All lines from the cabinet enter a robot through the back of its base. Seen from behind, y runs across from the middle and z up from the floor, in mm.
- Box: 486 wide, 203 high, its upper corners rounded to 18, open 446 × 163. M6 threads at y ±80 and ±233, z 10 and 193.
- Power socket at (115, 102): insert 34 × 112, upright, M4 screws at ±16, ±65 from its centre.
- Encoder socket at (30, 97): insert 34 × 85, upright, M4 screws at ±16, ±51.5.
- Signal socket at (190, 150), air fittings at (190, 100) and (190, 58), each with an M20 panel thread and a nut behind.
- Plugs are pushed in and pulled out by hand, amid dust and splashes.
- 300 a year.

Every connector mounts from the front of a panel, so one flat plate carries them all. It measures 486 × 202 mm and starts 1 mm above the floor, so that an uneven floor does not hold it off the box. Its upper corners are rounded to 18 mm like the box's, since at 3 mm they would stand 6 mm out past them, where hands and hoses pass. The lower two, where the box is square, have 3 mm.

The socket openings are 35 × 113 and 35 × 86 mm, half a millimetre clear of the inserts on each side. The M20 fittings get 20.4 mm holes, the small screws 4.5 mm and the eight fixing screws 6.6 mm. Between the two large openings 50 mm of sheet is left, which at 3.04 mm thick stands the push of a plug.

Between bare sheet and box, splashes would creep in to the live contacts behind the plate. So a 3 mm bead of silicone sealant goes round the box's opening, inside the screws, before the plate is screwed on. It is a neutral-curing one, as the kind that gives off vinegar corrodes copper. Whoever takes the plate off cuts the bead and lays a new one.

Plugs and tools scrape this face, and paint would soon chip, so I use bare stainless steel. A laser cuts the odd-shaped openings and all the holes from one file, without tools.

CAD program (OpenSCAD, mm):

```openscad
// Connector plate, drawn flat: x is the brief's y, y is its z, the height above the floor, and the side against the box lies on z = 0.
// It is put on with a bead of neutral-curing silicone round the box's opening, inside the screws.

$fn = 96;

CLEAR_M4 = 4.5;
CLEAR_M6 = 6.6;
SHEET = 3.04;
BOX_WIDE = 486;
BOX_HIGH = 203;
BOX_CORNER = 18;  // radius of the box's upper corners, which the plate follows
PLATE_SCREWS = [for (y = [-233, -80, 80, 233], z = [10, 193]) [y, z]];
// heavy-duty connectors, bulkhead housings of sizes 24B and 16B: [y, z, long]
POWER_SOCKET = [115, 102, 140];
ENCODER_SOCKET = [30, 97, 113];
SOCKET_WIDE = 43;
USER_SOCKET = [190, 150];
AIR_INLETS = [[190, 100], [190, 58]];
BULKHEAD = 20;

eps = 0.5;

module outline() {
    low = 1;
    low_corner = 3;
    hull()
        for (s = [-1, 1]) {
            translate([s * (BOX_WIDE / 2 - BOX_CORNER), BOX_HIGH - BOX_CORNER])
                circle(r = BOX_CORNER);
            translate([s * (BOX_WIDE / 2 - low_corner), low + low_corner])
                circle(r = low_corner);
        }
}

// Round holes of one diameter at their places.
module holes(d, places) {
    for (p = places)
        translate(p)
            circle(d = d);
}

function socket_screws(socket) =
    [for (u = [1, -1], v = [1, -1]) [socket[0] + u * 16, socket[1] + v * (socket[2] / 2 - 5)]];

module socket_opening(socket) {
    corner = 2;
    translate([socket[0], socket[1]])
        offset(r = corner)
            square([SOCKET_WIDE - 8 - 2 * corner, socket[2] - 27 - 2 * corner], center = true);
}

module connector_plate() {
    difference() {
        linear_extrude(height = SHEET)
            outline();
        translate([0, 0, -eps])
            linear_extrude(height = SHEET + 2 * eps) {
                holes(CLEAR_M6, PLATE_SCREWS);
                holes(BULKHEAD + 0.4, concat([USER_SOCKET], AIR_INLETS));
                for (socket = [POWER_SOCKET, ENCODER_SOCKET]) {
                    holes(CLEAR_M4, socket_screws(socket));
                    socket_opening(socket);
                }
            }
    }
}

connector_plate();
```
